- Holds a heavy round window loosely in the lid of a vacuum centrifuge, and closes the space between that window and a thin splinter pane above.
- Datum: window axis, top face of the lid's lower sheet.
- Glass: 346 mm across, 5.2 kg. It floats inside soft gaskets that measure 352 mm across and 33 mm high, standing on the sheet. Their upper outer corner is rounded to 3 mm.
- Splinter pane: 290 mm across, its underside 42.5 mm up. The view through it is 260 mm across and must stay clear.
- Lower sheet: six M4 studs on a radius of 187 mm, with nuts 7 mm across flats.
- Room: a radius of 200 mm.
- Loads: 48 N sideways from the glass with the lid at 70 degrees; 85 N upward at the glass's front edge when a hand presses the shut lid down.
- Wiped with 70% ethanol. 300 a year.

Every section of this frame is round, and it is mostly air. Turned from solid it would waste nearly the whole block, and press tools are too dear for 300 a year. I spin it from 1.5 mm 5052-H32 aluminium over a former, drill it and anodise it.

From below, a flange 388 mm across stands on the sheet, with six 4.5 mm holes for the studs. The wall above it is 352.6 mm across inside, which leaves the gaskets 0.3 mm all round. It takes the glass's 48 N when the lid is open.

At 33 mm the metal turns inward as a shelf over the upper gasket, and stops the glass from above. From the shelf's inner edge a short band rises to 42.5 mm and ends in a small lip under the splinter pane. The lip's bore is 260 mm, so it takes nothing from the view.

All bends have an inside radius of 3 mm, two thicknesses. At the foot that leaves the nuts' corners 2 mm clear of the bend.

The model, in CadQuery:

```python
"""Window frame, drawn upside down: z = 0 is its top, under the splinter pane, and z grows downward to the flange's foot, which stands on the lower sheet at z = 42.5."""

import cadquery as cq

HEIGHT = 340
THIN, THICK = 1.5, 2
CLEAR = {3: 3.4, 4: 4.5, 5: 5.5}  # screw holes
OPENING, TRIM_T, BAND = 260, 2, 8
GUARD_T = 4
GLASS_D = 346
GLASS_T = 25
GASKET_T = 2
FLOAT_UP, FLOAT_DOWN, FLOAT_SIDE = 1.5, 2.5, 1  # the glass lies on the seal by its own weight, and sinks 1.5 under vacuum without loading the lid
FRAME_D = 388
FRAME_STUD_R = 187
FRAME_TOP = HEIGHT - THIN - TRIM_T - GUARD_T
GLASS_Z = FRAME_TOP - BAND - THIN - GASKET_T - FLOAT_UP - GLASS_T
LINER = GLASS_Z - FLOAT_DOWN - GASKET_T - THICK

FRAME_SHELF, FRAME_WALL, FRAME_H = BAND + THIN, GLASS_D / 2 + FLOAT_SIDE + GASKET_T + 0.3, FRAME_TOP - LINER - THICK
FRAME_LIP = OPENING / 2 + 4
INNER_BEND, OUTER_BEND = 2 * THIN, 3 * THIN

# The section of a bent sheet
section = (
    cq.Workplane("XZ")
    # the side toward the glass, from the rim to the opening
    .moveTo(FRAME_D / 2, FRAME_H)
    .lineTo(FRAME_WALL + OUTER_BEND, FRAME_H)
    .tangentArcPoint((-OUTER_BEND, -OUTER_BEND))
    .lineTo(FRAME_WALL, FRAME_SHELF + INNER_BEND)
    .tangentArcPoint((-INNER_BEND, -INNER_BEND))
    .lineTo(FRAME_LIP + OUTER_BEND, FRAME_SHELF)
    .tangentArcPoint((-OUTER_BEND, -OUTER_BEND))
    .lineTo(FRAME_LIP, THIN + INNER_BEND)
    .tangentArcPoint((-INNER_BEND, -INNER_BEND))
    .lineTo(OPENING / 2, THIN)
    # the side away from the glass, back to the rim
    .lineTo(OPENING / 2, 0)
    .lineTo(FRAME_LIP - INNER_BEND, 0)
    .tangentArcPoint((OUTER_BEND, OUTER_BEND))
    .lineTo(FRAME_LIP + THIN, FRAME_SHELF - OUTER_BEND)
    .tangentArcPoint((INNER_BEND, INNER_BEND))
    .lineTo(FRAME_WALL - INNER_BEND, FRAME_SHELF - THIN)
    .tangentArcPoint((OUTER_BEND, OUTER_BEND))
    .lineTo(FRAME_WALL + THIN, FRAME_H - OUTER_BEND)
    .tangentArcPoint((INNER_BEND, INNER_BEND))
    .lineTo(FRAME_D / 2, FRAME_H - THIN)
    .close()
)

result = (
    section.revolve(360, (0, 0), (0, 1))
    .faces(">Z")
    .workplane(origin=(0, 0, FRAME_H))
    .polarArray(FRAME_STUD_R, 0, 360, 6)
    .hole(CLEAR[4])
)
```
